Four 5 mm cables with small plugs, from 11 x 12 down to 10 x 8 mm in section, pass along the axis of a robot's forearm joint, and this part keeps them off the gears and the grease. It turns with the reducer's output, up to 250°/s, in a 27 mm H7 bore 28 mm deep; measured back from the output's face, a hollow shaft of 29 mm bore spins round it from 29 to 103 mm, and a fixed lip seal for a 26 mm shaft runs on it from 109 to 116, in a wall that ends at 126. In front, a bolted flange with a recess of 38.04 mm, 3.2 deep, covers the face and is centred on this part's rim; a rubber bush in each end takes 4 mm off the bore. 100 a year.

The seal asks for a round, smooth running surface 26 mm across, so I turn the sleeve from C45 bar, with its free end on the centre, and blacken it. That diameter also clears the spinning shaft by 1.5 mm all round.

The bore is 21 mm, which leaves a wall of 2.5. Inside the bushes 17 mm is free, for a bundle of 12. The largest plug goes through first; the smallest goes last, beside three cables, which is tight and to be tried.

The first 20 mm behind the flange are 27.04 mm thick and press into the output's bore. The rest is a millimetre thinner, so it slides through until the last moment. A flange of 38 x 3 mm stops it at the face and centres the bolted flange, whose recess is 0.04 wider and shuts it in with 0.2 to spare. The sleeve reaches 126 mm back, to the end of the wall. Its tip tapers over 2 mm so that it doesn't cut the seal's lip on the way in.

The model, in OpenSCAD:

```openscad
// J4 sleeve.

$fn = 96;

FIT = 0.04;  // taken off the diameter that runs in the seal, and added to the press seat

WAVE4_FACE = 23;
ELBOW_FRONT = 185;

// pressed into the reducer's output, and shut in by the J4 flange
SLEEVE4_D = 26;
SLEEVE4_BORE = 21;
SLEEVE4_FLANGE = 38;
SLEEVE4_T = 3;
SLEEVE4_SEAT = 27;
SLEEVE4_BACK = 82;

FOREARM_BACK = ELBOW_FRONT + WAVE4_FACE;

// A cable sleeve: its flange lies under z = 0, and over that it has a press seat.
module sleeve(d, bore, flange, t, seat, length, pressed) {
    r = d / 2 - FIT / 2;
    inner = bore / 2;
    seat_r = (seat + FIT) / 2;

    rotate_extrude()
        polygon([
            [inner + 1, -t],
            [flange / 2 - 0.5, -t],
            [flange / 2, 0.5 - t],
            [flange / 2, 0],
            [seat_r, 0],
            [seat_r, pressed],
            [r, pressed + 2],
            [r, length - 2],
            [r - 0.7, length],
            [inner + 0.7, length],
            [inner, length - 0.7],
            [inner, 1 - t]
        ]);
}

sleeve(SLEEVE4_D, SLEEVE4_BORE, SLEEVE4_FLANGE, SLEEVE4_T, SLEEVE4_SEAT,
       length = FOREARM_BACK - SLEEVE4_BACK, pressed = 20);
```
